- Job: carries 0.47 N m from the first wheel of a motor gearbox to the second stage, at 333 r/min, both ways.
- Along the shaft, from the motor face:
  - Two bushes, 5 mm bore and 6 mm long, with flange faces at 9 and 37.6 mm; 0.4 mm of end float between them.
  - First wheel: 6 mm bore from 9 to 15 mm, pressed on. Its own lower face runs on the bush.
  - Second-stage wheel: 52 teeth, module 0.7, 20 degrees, shift −0.4, from 16 to 24 mm, 22.4 mm away. Ratio 4.33; tooth load 112 N.
  - Another wheel turns past between 26 and 36 mm and leaves a radius of 5.7 mm.
- The first wheel's helix adds 12 N along the shaft, either way.
- Greased, closed gearbox. Needed: 6,000 a year.

52 / 4.33 gives a 12-tooth pinion. A shift of +0.4 keeps it free of undercut and holds the 22.4 mm centres. It is 10 mm wide, 1 mm more than the wheel at each end.

Above it the shaft drops to a 7 mm neck. This is under the 7.2 mm tooth root, so the hob runs out, and it clears the passing wheel by 2.2 mm. The pinion's own diameter carried on up would leave barely 0.5 mm.

The first wheel sits on a 6.02 mm seat against the pinion's end. With as little as 0.01 mm of grip it holds about 4 N m, far above 0.47, so no key is needed. The journals are 4.96 mm.

The material is 16MnCr5, turned from bar, hobbed and case hardened, because the teeth are small and the upper shoulder rubs on its bush. Seat and journals are ground last, with a round relief at each shoulder.

The part in FreeCAD (millimetres):

```python
"""First countershaft."""

import math
import FreeCAD as App
import Part
from FreeCAD import Vector

PILOT_DEPTH = 2.5
MOTOR_PINION_REACH = 14  # at the most; the pinions of such motors end 11 to 14 from the flange
PRESSURE_ANGLE = 20
FIRST_PINION = dict(module=0.7, teeth=12, shift=0.4, face=10, backlash=0.04)
SECOND_WHEEL = dict(module=0.7, teeth=52, shift=-0.4, face=8, backlash=0.05)
SECOND_PINION = dict(module=0.8, teeth=13, shift=0.3, face=12.5, backlash=0.04)


def pitch_r(gear):
    return gear["module"] * gear["teeth"] / 2 / math.cos(math.radians(gear.get("helix", 0)))


def tip_d(gear):
    return 2 * (pitch_r(gear) + gear["module"] * (1 + gear["shift"]))


def polar(centre, radius, angle):
    return centre[0] + radius * math.cos(math.radians(angle)), centre[1] + radius * math.sin(math.radians(angle))


JOURNAL_D, JOURNAL_PLAY = 5, 0.04  # the bush closes by 0.01 as it is pressed in
BUSH_FLANGE = 1.5
COVER_T = 5
GEAR_GAP = 1
LEDGE_Z = PILOT_DEPTH + COVER_T
SHOULDER_Z = LEDGE_Z + BUSH_FLANGE
SECOND_WHEEL_Z = MOTOR_PINION_REACH + 2 * GEAR_GAP  # it passes over the end of the motor's pinion
FIRST_PINION_Z = SECOND_WHEEL_Z - GEAR_GAP
SECOND_PINION_Z = SECOND_WHEEL_Z + SECOND_WHEEL["face"]
SECOND_COLLAR = 0.7
TOP_SHOULDER_Z = SECOND_PINION_Z + SECOND_PINION["face"] + SECOND_COLLAR
JOURNAL_LENGTH = 6
SHAFT_CHAMFER = 0.3
FIRST_BORE = 6
WHEEL_GRIP = 0.02
FIRST_NECK_D = 7
RELIEF_W, RELIEF_DEPTH = 1, 0.1  # round, where a ground seat meets its shoulder


def rise(depth, angle):
    return depth * math.tan(math.radians(angle))


def gear_section(gear):
    """Transverse section of an involute gear, with a tooth on +x."""
    m, z, shift = gear["module"], gear["teeth"], gear["shift"]
    cos_helix = math.cos(math.radians(gear.get("helix", 0)))
    alpha = math.atan(rise(1, PRESSURE_ANGLE) / cos_helix)
    pitch, tip = pitch_r(gear), tip_d(gear) / 2
    base, root = pitch * math.cos(alpha), tip - 2.25 * m
    thickness = m / cos_helix * (math.pi / 2 + rise(2 * shift, PRESSURE_ANGLE)) - gear["backlash"]
    involute = lambda a: math.tan(a) - a
    half = lambda r: math.degrees(thickness / 2 / pitch + involute(alpha) - involute(math.acos(min(base / r, 1))))
    radii = [root + m / 4 + (tip - root - m / 4) * k / 4 for k in range(5)]
    point = lambda r, angle: Vector(*polar((0, 0), r, angle), 0)

    def flank(points):
        curve = Part.BSplineCurve()
        curve.interpolate(points)
        return curve.toShape()

    edges = []
    for k in range(z):
        a, b = 360 * k / z, 360 * (k + 1) / z
        edges += [
            flank([point(r, a - half(r)) for r in radii]),
            Part.Arc(point(tip, a - half(tip)), point(tip, a), point(tip, a + half(tip))).toShape(),
            flank([point(r, a + half(r)) for r in radii[::-1]]),
            Part.Arc(point(radii[0], a + half(radii[0])), point(root, (a + b) / 2), point(radii[0], b - half(radii[0]))).toShape(),
        ]
    return Part.Face(Part.Wire(edges))


def stepped(steps, z):
    """The (diameter, z) outline of a shaft from z upward through (diameter, top, chamfer) steps; each outer corner has its step's chamfer."""
    profile = []
    for k, (d, top, c) in enumerate(steps):
        below, above = steps[k - 1][0] if k else 0, steps[k + 1][0] if k + 1 < len(steps) else 0
        profile += [(d - 2 * c, z), (d, z + c)] if c and d - 2 * c > below else [(d, z)]
        profile += [(d, top - c), (d - 2 * c, top)] if c and d - 2 * c > above else [(d, top)]
        z = top
    return profile


JOURNAL = JOURNAL_D - JOURNAL_PLAY
COUNTERSHAFT_Z = SHOULDER_Z - JOURNAL_LENGTH
FIRST_STEPS = [
    (JOURNAL, SHOULDER_Z, SHAFT_CHAMFER),
    (FIRST_BORE + WHEEL_GRIP, FIRST_PINION_Z, 0),
    (tip_d(FIRST_PINION), FIRST_PINION_Z + FIRST_PINION["face"], SHAFT_CHAMFER),
    (FIRST_NECK_D, TOP_SHOULDER_Z, 0),
    (JOURNAL, TOP_SHOULDER_Z + JOURNAL_LENGTH, SHAFT_CHAMFER),
]
FIRST_GROUND = (0, 1, 4)


def reliefs(steps, ground):
    """Root diameter and z of the relief at each ground step's shoulder, which lies toward the pinion."""
    pinion = steps.index(max(steps))
    return [(steps[k][0] - 2 * RELIEF_DEPTH, steps[k][1] - RELIEF_W / 2 if k < pinion else steps[k - 1][1] + RELIEF_W / 2) for k in ground]


def pinion_shaft(steps, ground, z, gear, gear_z):
    """A stepped shaft with the pinion's teeth cut into its largest step."""
    outline = [(0, z), *stepped(steps, z), (0, steps[-1][1])]
    half_relief = math.sqrt(RELIEF_DEPTH * (RELIEF_W - RELIEF_DEPTH))  # half the relief's width at the seat's surface
    edges = []
    for (d0, z0), (d1, z1) in zip(outline, outline[1:] + outline[:1]):
        start, end = Vector(d0 / 2, 0, z0), Vector(d1 / 2, 0, z1)
        for d, h in reliefs(steps, ground):
            if z0 < h < z1:
                low, high = Vector(d0 / 2, 0, h - half_relief), Vector(d0 / 2, 0, h + half_relief)
                edges.append(Part.LineSegment(start, low).toShape())
                edges.append(Part.Arc(low, Vector(d / 2, 0, h), high).toShape())
                start = high
        edges.append(Part.LineSegment(start, end).toShape())
    shaft = Part.Face(Part.Wire(edges)).revolve(Vector(0, 0, 0), Vector(0, 0, 1), 360)
    shaft.rotate(Vector(0, 0, 0), Vector(0, 0, 1), 180 / gear["teeth"])  # the seam lies in a tooth gap

    teeth = gear_section(gear).extrude(Vector(0, 0, gear["face"]))
    teeth.translate(Vector(0, 0, gear_z))
    waste = Part.makeCylinder(tip_d(gear), gear["face"], Vector(0, 0, gear_z)).cut(teeth)
    return shaft.cut(waste)


result = pinion_shaft(FIRST_STEPS, FIRST_GROUND, COUNTERSHAFT_Z, FIRST_PINION, FIRST_PINION_Z)
Part.show(result)
```
